The robot's hand lies beside its wrist, and the drive for the last axis has to get across. This shaft does it, with a mitre gear near each end.

The datum is the wrist's centre, and the hand's centre is 138 mm along. Each gear has a 10 mm bore with a flat 1 mm deep and lies on the outer side of its centre, from about 9 to 26 mm. A ball bearing, 10 × 26 × 8, follows from 26 to 34 mm, in a cover that goes on last. The gears' thrust pushes them outward against these bearings.

In between, the shaft passes through a reducer's hollow input with a 14 mm hole. It turns at up to 2,500 rpm with 3 N·m at peak, in grease. The gears go on from the ends, the second one with the shaft in place. 30 a year.

Gears and bearings both have 10 mm bores, and they hold each other endwise, so the shaft needs no shoulders or grooves. That lets me use bought ground and hardened 10 mm shafting, cut to 206 mm and chamfered, which fits the bearings as it comes. Its skin, about 60 HRC, is too hard for a saw, so an abrasive wheel cuts the length, the chamfers and the flats.

Each end gets a flat 1 mm deep and 25 mm long. It runs out through the end of the shaft, so a gear slides on from outside, and the bearing follows over it. The flat drives the gear without a key.

Strength is no issue: 16 × 3,000 / (π × 10³) = 15 MPa in torsion. Bending is the greater: the teeth push with 3,000 / 10.4 = 290 N, about 20 mm from the bearing's middle, which gives up to 32 × 290 × 20 / (π × 10³) = 59 MPa, still low for this steel. Between the gears the shaft twists about 6 mrad at that torque, small for a fast shaft ahead of the last reducer. In the 14 mm hole it has 2 mm of air all round.

CAD program (build123d, mm):

```python
"""Cross shaft."""

from build123d import *

FORE_LENGTH = 1150
HAND_OFFSET = 138
LEAD_IN = 0.5
CROSS_BEARING = (10, 26, 8)
MOTOR_SHAFT = 30
FLAT = 1
GEAR_CASE_REAR = 235
GEAR_COVER = 15
TURN_SHAFT_D = 10
SMALL_HUB = 26


def section(*corners):
    """Half the section of a round piece from corners (diameter, z); a third number chamfers the corner, or rounds it if negative."""
    points = [Vector(c[0] / 2, 0, c[1]) for c in corners]
    outline, rounds = [], []
    for k, (point, corner) in enumerate(zip(points, corners)):
        size = corner[2] if len(corner) > 2 else 0
        if size > 0:
            outline += [point + (other - point).normalized() * size for other in (points[k - 1], points[(k + 1) % len(points)])]
        else:
            outline.append(point)
            rounds += [(point, -size)] * (size < 0)
    face = Face(Wire.make_polygon(outline))
    for point, radius in rounds:
        face = face.fillet_2d(radius, [face.vertices().sort_by_distance(point)[0]])
    return face


def shaft_flat(d, z0, z1, angle=0, depth=FLAT):
    with Locations(Rot(0, 0, angle) * Pos(d / 2 - depth, 0, z0)):
        Box(d, d, z1 - z0, align=(Align.MIN, Align.CENTER, Align.MIN), mode=Mode.SUBTRACT)


TURN_SHAFT_Z = (9, FORE_LENGTH + GEAR_CASE_REAR + GEAR_COVER - MOTOR_SHAFT - 2)
CROSS_END = SMALL_HUB + CROSS_BEARING[2]
CROSS_FLATS = [(-CROSS_END, -TURN_SHAFT_Z[0]), (HAND_OFFSET + TURN_SHAFT_Z[0], HAND_OFFSET + CROSS_END)]

with BuildPart() as shaft:
    revolve(section((0, -CROSS_END), (TURN_SHAFT_D, -CROSS_END, LEAD_IN), (TURN_SHAFT_D, HAND_OFFSET + CROSS_END, LEAD_IN), (0, HAND_OFFSET + CROSS_END)), Axis.Z)
    for span in CROSS_FLATS:
        shaft_flat(TURN_SHAFT_D, *span)

result = shaft.part
```
